Design the toothed piece that stops a prosthetic ankle from turning toes down under the heel's load. It rides on the medial face of the ankle's carrier; 200 a year.

Datum: the ankle's axis, with X toward the toes and Y up through the middle setting. Two 6 mm hardened pins stand 4 mm out of the carrier at (±8, 34), and an M4 screw passes at (0, 34). A hook pawl 7 mm wide drops in from outside, covering from 1.5 mm below the carrier's face to 5.5 mm above it. Its tooth reaches in to a radius of 42.3 and has a radial face toward the heel, a 38° back toward the toes and 0.4 mm edges. Beside the tooth, the pawl's belly runs at radius 45.

There are seven settings, 6° apart. The worst load is 50 N m about the axis, in any setting. The place is wet and gritty and can't be kept greased.

50 N m at the tooth's radius of about 43 mm is 1,160 N on one small flank, in the wet. That asks for a stainless steel that hardens: 420, milled from flat bar, with the pin holes ground after hardening so that the settings stay true.

The outer radius is 44 mm, 1 mm under the pawl's belly. The tooth then bears over 1.3 mm of flank. At 4 mm thick, the most that the pins support, this gives 1,160 / (1.3 × 4) = 223 MPa, which hardened steel carries easily.

Each notch has a radial flank and a 38° ramp to match the pawl, and a 0.8 mm root radius against cracks. In the end setting the load's offset puts about 1.1 kN on one pin, or 47 MPa in its hole. The screw's hole is 4.5 mm, so the pins alone place the piece.

The pins also take the piece turned over. Its ramps then meet the hook's radial face, and the heel's load lifts the pawl and turns the ankle toes down. So the outer face has an arrow toward the toes, 3 mm long and engraved 0.2 mm deep before hardening, beside the front pin's hole. On a piece turned over, the arrow is hidden against the carrier; the fitter drives the screw only when the arrow shows.

The part in CadQuery (millimetres):

```python
"""Heel segment. X points to the toes; z = 0 is the outer face, and z = 4 lies on the carrier."""

import math
import cadquery as cq

PIN_GRIP = 0.02
NOTCHES, NOTCH_PITCH, NOTCH_APEX, NOTCH_ROOT, RAMP = 7, 6, 40.9, 0.8, 38
SEGMENT_R, SEGMENT_HALF, SEGMENT_FOOT, SEGMENT_FOOT_W = 44, 23.5, 29, 29
SEGMENT_PINS = [(-8, 34), (8, 34)]
SEGMENT_PIN_D = 6
SEGMENT_SCREW = (0, 34)
SEGMENT_SCREW_D = 4
HEEL_LOCK_W = 4
SCREW_PLAY = 0.5
HEEL = -1
PAWL_BELLY = 45
ARROW, ARROW_DEPTH = [(12, 33), (15, 34), (12, 35)], 0.2  # points to the toes, and shows only when the piece is the right way round


def polar(radius, angle):
    return radius * math.cos(math.radians(angle)), radius * math.sin(math.radians(angle))


def turned(point, angle):
    return polar(math.hypot(*point), math.degrees(math.atan2(point[1], point[0])) + angle)


def notch_angles():
    return [90 + NOTCH_PITCH * (k - (NOTCHES - 1) / 2) for k in range(NOTCHES)]


def on_ramp(height, side):
    """A point of a notch's ramp; the notch's flank lies along X."""
    return height, side * (height - NOTCH_APEX) / math.tan(math.radians(RAMP))


def is_notch_root(edge):
    center = edge.Center()
    return abs(math.hypot(center.x, center.y) - NOTCH_APEX) < 0.01


def segment(side, width):
    """Its middle flank points along Y."""
    front, back = (polar(SEGMENT_R, 90 + end * SEGMENT_HALF) for end in (-1, 1))
    foot = [(end * SEGMENT_FOOT_W / 2, SEGMENT_FOOT) for end in (-1, 1)]
    body = (
        cq.Workplane("XY")
        .moveTo(*back)
        .lineTo(*foot[0])
        .lineTo(*foot[1])
        .lineTo(*front)
        .threePointArc((0, SEGMENT_R), back)
        .close()
        .extrude(width)
        .edges("|Z and <Y")
        .fillet(1)
    )
    for angle in notch_angles():
        corners = [(NOTCH_APEX, 0), (PAWL_BELLY, 0), on_ramp(SEGMENT_R, side)]
        notch = cq.Workplane("XY").polyline([turned(corner, angle) for corner in corners]).close().extrude(width)
        body = body.cut(notch)
    return body.edges("|Z").filter(is_notch_root).fillet(NOTCH_ROOT)


side = HEEL
width = HEEL_LOCK_W
screw_hole = SEGMENT_SCREW_D + SCREW_PLAY

part = (
    segment(side, width)
    .faces(">Z")
    .workplane(origin=(0, 0, width))
    .pushPoints(SEGMENT_PINS)
    .hole(SEGMENT_PIN_D + PIN_GRIP)
    .faces(">Z")
    .workplane(origin=(0, 0, width))
    .pushPoints([SEGMENT_SCREW])
    .hole(screw_hole)
)

# engraved in the outer face
arrow = cq.Workplane("XY").polyline(ARROW).close().extrude(ARROW_DEPTH)

result = part.cut(arrow)
```
